These undriven wheels roll along the inside of a soft, uncured pipe liner of DN 1000 to 1600 in wet air of up to 80 °C, each pressing with up to 195 N, and must not mark it. The fixed stub axle carries two 12 x 28 x 8 bearings with an 18 mm spacer between them, 34 mm in all from its shoulder, and then a washer and screw head that stand out another 6 mm; the leg's 35 mm head ends 1 mm behind the shoulder. The rolling radius has to be 65 mm, twin wheels sit side by side and so meet the round wall at a slant, and 360 are needed a year.

The liner is soft, so I want a broad, smooth tread of a material that won't cut it: acetal, which also suits the bearings, turned from bar. At 360 a year, turning still avoids the cost of a mould.

The tread is 42 mm wide. It falls by 4 mm from the middle to the sides and ends in 6 mm radii, so on a slanted wall the wheel rolls on its crown and not on an edge.

The outer side is dished 14 mm deep, which hides the axle screw where it can't touch the liner. From the inner side, six 32 mm pockets save weight and leave a 5 mm web with ribs 6 mm thick at their narrowest.

The bearing seats are 27.9 mm, a press fit. In wet heat the plastic grows and loosens its grip, so shoulders 17.7 mm apart stand between the bearings. That is 0.3 mm less than the spacer, so the wheel can't wander off. Polyamide won't do here: soaked it grows by up to 3%, and at 80 °C by another 0.5%, together 0.6 mm over this length. The shoulders would then force the bearings apart by 0.3 mm, and the wheel would drag. The seats would open to 28.9 mm, and the wheel would wobble with 0.9 mm of play. So the wheel is of acetal copolymer, black to withstand the curing lamps' UV. Soaked and at 80 °C it grows by about 0.9%: 0.16 mm between the shoulders, which stay clear of the bearings, and 0.25 mm across the seats, which are then up to 0.15 mm loose but grip again as they cool. The wheel weighs 0.41 kg, 0.08 kg more than in polyamide.

The model, in FreeCAD:

```python
"""Wheel, of black acetal copolymer: polyamide would swell and force the bearings apart."""

import math

import FreeCAD as App
import Part
from FreeCAD import Vector

BEARING_D = 28
BEARING_W = 8
LEAD_IN = 0.5
HEAD_W = 44
WHEEL_D, WHEEL_W, WHEEL_T, WHEEL_CROWN, WHEEL_EDGE = 130, 42, 50, 4, 6
WHEEL_HUB_D, WHEEL_HUB_L, WHEEL_BORE, DISH_D, DISH_FLOOR_D = 40, 34, 24, 110, 98
POCKET_D, POCKET_CIRCLE, POCKETS, WHEEL_WEB = 32, 76, 6, 5
WHEEL_SEAT_D, WHEEL_FLOAT = BEARING_D - 0.1, 0.3  # pressed; if the seats loosen, the shoulders keep the wheel between the bearings
AXLE_COLLAR_L = 1
WHEEL_SEAT_T = HEAD_W / 2 + AXLE_COLLAR_L
RIM_Z = WHEEL_T - WHEEL_W / 2 - WHEEL_SEAT_T


def tread():
    """The wheel's rim in section (radius, z), crowned and with round edges."""
    top, mid = RIM_Z + WHEEL_W, RIM_Z + WHEEL_W / 2
    crown_r = ((WHEEL_W / 2) ** 2 + WHEEL_CROWN ** 2) / (2 * WHEEL_CROWN)
    crown_x = WHEEL_D / 2 - crown_r
    # the round edges touch the crown at this angle above and below its middle
    a = math.asin((WHEEL_W / 2 - WHEEL_EDGE) / (crown_r - WHEEL_EDGE))
    b = (a + math.pi / 2) / 2
    edge = crown_x + (crown_r - WHEEL_EDGE) * math.cos(a)
    touch_x, touch_z = crown_x + crown_r * math.cos(a), crown_r * math.sin(a)
    round_x = edge + WHEEL_EDGE * math.cos(b)
    round_z = WHEEL_W / 2 - WHEEL_EDGE + WHEEL_EDGE * math.sin(b)

    low, high = Vector(edge, 0, RIM_Z), Vector(edge, 0, top)
    touch_low, touch_high = Vector(touch_x, 0, mid - touch_z), Vector(touch_x, 0, mid + touch_z)
    return [
        Part.LineSegment(Vector(WHEEL_HUB_D / 2, 0, RIM_Z), low).toShape(),
        Part.Arc(low, Vector(round_x, 0, mid - round_z), touch_low).toShape(),
        Part.Arc(touch_low, Vector(WHEEL_D / 2, 0, mid), touch_high).toShape(),
        Part.Arc(touch_high, Vector(round_x, 0, mid + round_z), high).toShape(),
        Part.LineSegment(high, Vector(DISH_D / 2, 0, top)).toShape(),
    ]


c, seat, top, shoulder = LEAD_IN, WHEEL_SEAT_D / 2, RIM_Z + WHEEL_W, WHEEL_HUB_L - BEARING_W - WHEEL_FLOAT

# dish, bore and hub in section (radius, z), from the top of the rim round to its underside
inside = Part.makePolygon([Vector(r, 0, z) for r, z in [
    (DISH_D / 2, top), (DISH_FLOOR_D / 2, WHEEL_HUB_L),
    (seat + c, WHEEL_HUB_L), (seat, WHEEL_HUB_L - c), (seat, shoulder),
    (WHEEL_BORE / 2, shoulder), (WHEEL_BORE / 2, BEARING_W),
    (seat, BEARING_W), (seat, c), (seat + c, 0),
    (WHEEL_HUB_D / 2, 0), (WHEEL_HUB_D / 2, RIM_Z)]])
section = Part.Face(Part.Wire(tread() + inside.Edges))
wheel = section.revolve(Vector(0, 0, 0), Vector(0, 0, 1), 360)

pockets = []
for i in range(POCKETS):
    angle = 2 * math.pi * i / POCKETS
    centre = Vector(POCKET_CIRCLE / 2 * math.cos(angle), POCKET_CIRCLE / 2 * math.sin(angle), 0)
    pockets.append(Part.makeCylinder(POCKET_D / 2, WHEEL_HUB_L - WHEEL_WEB, centre))

result = wheel.cut(pockets)
Part.show(result)
```
